- A lid on the side of a robot's cast base. It carries the encoders' backup battery on its inner side, so that the battery comes out with it.
- Datum: the middle of the box's flat face. The face measures 116 × 88 mm, with R4 at the lower corners and R26 at the upper ones.
- The opening in it is 86 × 58 mm, about the same middle.
- M4 threads, 9 deep, at (±50, −34) and (±44, 30).
- A 1 mm rubber gasket lies under the lid, squeezed to 0.85 mm.
- The battery pack is 50 × 30 × 17 mm, weighs 40 g and has an adhesive pad.
- Up to 0.25 bar inside if an air line splits; dust and wet wiping outside.
- 300 a year.

Nothing here needs depth, so a flat plate does: laser cut from 5052-H32 sheet, with no tool to pay for, and anodised against wet wiping.

Its outline is the box's face drawn in by 1 mm all round, 114 × 86 mm with R4 and R25 corners. A casting that is a little off then doesn't leave the lid's edge standing proud.

Thickness follows from pressure and from the gasket. Air at 0.25 bar pushes the lid off its land, so that it hangs on its screws, up to 100 mm apart: a strip between them carries 0.025 × 100² / 8 = 31 N mm per mm of width, which makes 21 MPa in 3 mm. Strength would allow that, but the lower screws stand 100 mm apart and the plate has to press the rubber between them.

3 mm would be too thin for that. Even 0.2 MPa on the 14 mm wide rubber is 2.8 N per mm of edge, under which the lower half of the lid, 43 mm high, would bow by 0.54 mm between the lower screws, while the rubber is squeezed by only 0.15 mm. So the lid is 6 mm thick, which bows by 0.07 mm, and gets M4 × 14 screws. These go 14 − 6 − 0.85 = 7.15 mm into the box's threads.

Four plain Ø4.5 holes take M4 screws. The inner face stays clear for the battery's adhesive pad.

CAD program (build123d, mm):

```python
"""Battery plate. z = 0 is its inner face, on the gasket, 0.85 outside the box's face; z points away from the box."""

from build123d import *

BOX_W = 116
BOX_H = 88
CLEAR = {2.5: 2.9, 3: 3.4, 4: 4.5, 5: 5.5, 6: 6.6, 8: 9, 10: 11, 16: 18}


def outline(points):
    """A closed sketch through (x, y); a third number chamfers that corner, or rounds it if negative."""
    with BuildSketch() as sketch:
        Polygon(*[p[:2] for p in points], align=None)
        for x, y, size in (p for p in points if len(p) > 2 and p[2]):
            corner = sketch.vertices().sort_by_distance((x, y, 0))[0]
            if size > 0:
                chamfer(corner, size)
            else:
                fillet(corner, -size)
    return sketch.sketch


def box_outline(inset=0.0, low=None):
    """The face of a box on the base, about its middle."""
    w, h, low = BOX_W / 2 - inset, BOX_H / 2 - inset, inset - BOX_H / 2 if low is None else low
    return outline([(-w, low, -4), (w, low, -4), (w, h, inset - 26), (-w, h, inset - 26)]).face()


BOX_SCREWS = [(-50, -34), (50, -34), (-44, 30), (44, 30)]
BOX_PLATE_T = 6  # stiff enough to press the gasket between the lower screws
shape = box_outline(1)
thickness = BOX_PLATE_T
openings = ()
holes = BOX_SCREWS
hole_d = CLEAR[4]

with BuildPart() as piece:
    with BuildSketch():
        add(shape)
        for opening in openings:
            add(opening, mode=Mode.SUBTRACT)
        if holes:
            with Locations(*holes):
                Circle(hole_d / 2, mode=Mode.SUBTRACT)
    extrude(amount=thickness, dir=(0, 0, 1))

result = piece.part
```
